- Passes torque between a shaft and the toothed ring inside a track wheel. Two per pool robot, 40,000 a year.
- Ring: polypropylene, 62 teeth, module 1.5, 20 degrees, its axis 33 mm from the shaft's.
- Datum: the chassis' side face, outward positive. The ring's teeth run from 2.5 to 15 mm, where the wheel's web begins.
- Shaft: hexagon, 7.94 mm across flats, ending at 6 mm, tapped M4.
- The shaft has no bearing of its own. A polyethylene bush of 14 mm bore sits in the chassis from −3.5 to 2.5 mm.
- Torque: 1.6 N m with the whole motor on one side, 3.2 N m for moments in a jam. 100 rpm, both ways.
- Lubricated by pool water only; must come off for repair.

With a 33 mm centre distance and a 62-tooth ring, the count is fixed: 62 − 2 × 33 / 1.5 = 18 teeth. They are 10.3 mm wide and lie wholly within the ring.

The tooth force is 1.6 N m / 13.5 mm = 119 N, which gives about 25 MPa at the root, and 50 MPa in a jam. Acetal bears both, the second only briefly. It also runs well on polypropylene and polyethylene in water.

Since the shaft needs a bearing here, the pinion's hub is the journal: 13.7 mm across in the 14 mm bush. Gear and bearing surface are thus one piece. The shoulder behind the teeth leaves 0.8 mm to the bush for end float.

The hexagon socket, 8.05 mm at its seat, drives without a key. An M4 screw pulls the pinion onto the shaft's end, and its head lies in a recess, clear of the wheel's web.

The part in FreeCAD (millimetres):

```python
"""Pinion."""

import math
import FreeCAD as App
import Part
from FreeCAD import Vector

WALL = 2.5
DRAFT = 0.7  # degrees, on hidden walls
SLOPE = math.tan(math.radians(DRAFT))
MODULE = 1.5
PINION_TEETH = 18
BACKLASH = 0.3
HEX_SOCKET = 8.05
PINION_FROM, PINION_TO, PINION_HUB, PINION_SEAT = 3.3, 13.6, -7.5, 6  # each shaft has 1.6 of end float between the bushes
BUSH_D = 14


def turned(*profile):
    points = [Vector(x, 0, z) for x, z in profile]
    face = Part.Face(Part.makePolygon(points + points[:1]))
    return face.revolve(Vector(0, 0, 0), Vector(0, 0, 1), 360)


def pin(d, z0, z1):
    return Part.makeCylinder(d / 2, z1 - z0, Vector(0, 0, z0))


def teeth(count, root, tip):
    """Involute teeth of 20 degrees with a tooth on +x, drafted from z = root to z = tip."""
    pitch = MODULE * count / 2
    base = pitch * math.cos(math.radians(20))
    low, high = pitch - 1.25 * MODULE, pitch + MODULE
    lean = SLOPE * abs(tip - root) / 2

    def involute(r):
        return math.sqrt(max((r / base) ** 2 - 1, 0)) - math.acos(min(base / r, 1))

    def outline(z, grow):
        thick = math.pi * MODULE / 2 - BACKLASH / 2 + 2 * (grow - lean / 2)

        def spot(k, r, hand):
            angle = k * 2 * math.pi / count + hand * (thick / 2 / pitch + involute(pitch) - involute(r))
            return Vector((r + grow) * math.cos(angle), (r + grow) * math.sin(angle), z)

        edges = []
        for k in range(count):
            edges += [
                Part.Arc(*(spot(k, r, -1) for r in (low, pitch, high))).toShape(),
                Part.LineSegment(spot(k, high, -1), spot(k, high, 1)).toShape(),
                Part.Arc(*(spot(k, r, 1) for r in (high, pitch, low))).toShape(),
                Part.LineSegment(spot(k, low, 1), spot((k + 1) % count, low, -1)).toShape(),
            ]
        return Part.Wire(edges)

    return Part.makeLoft([outline(root, lean), outline(tip, -lean)], True, True)


def hexagon(flats, tip, root, draft=0.0):
    """A hexagon along z, that far across flats at its tip and wider at its root."""
    def outline(z, apothem):
        r = apothem / math.cos(math.radians(30))
        points = [Vector(r * math.cos(math.radians(60 * k)), r * math.sin(math.radians(60 * k)), z) for k in range(6)]
        return Part.makePolygon(points + points[:1])

    grow = abs(root - tip) * math.tan(math.radians(draft))
    return Part.makeLoft([outline(root, flats / 2 + grow), outline(tip, flats / 2)], True, True)


def lead_in(d, z, way):
    """The chamfer at the mouth of a hole that opens at z toward +z (way 1) or -z (way -1)."""
    return turned((0, z + way * 0.1), (d / 2 + 0.6, z + way * 0.1), (d / 2 - 0.9, z - way * 1.4), (0, z - way * 1.4))


def journal(end):
    """The hub that runs in a shaft bush."""
    return turned((0, end), (BUSH_D / 2 - 0.7, end), (BUSH_D / 2 - 0.27, end + 0.6), (BUSH_D / 2 - 0.15, PINION_FROM), (0, PINION_FROM))


def pinion_recess():
    top = PINION_SEAT + WALL
    return turned((0, top), (6.4, top), (6.5, PINION_SEAT), (9, PINION_SEAT), (9.2, PINION_TO + 1), (0, PINION_TO + 1))


def hub_socket():
    return [hexagon(HEX_SOCKET, PINION_SEAT, PINION_HUB - 1, 0.55), pin(4.5, 0, PINION_TO), lead_in(8.8, PINION_HUB, -1)]


def make_pinion():
    # its hub is the journal
    pinion = teeth(PINION_TEETH, PINION_FROM, PINION_TO).fuse(journal(PINION_HUB)).removeSplitter()
    pinion = pinion.cut(pinion_recess())
    for tool in hub_socket():
        pinion = pinion.cut(tool)
    return pinion


result = make_pinion()
Part.show(result)
```
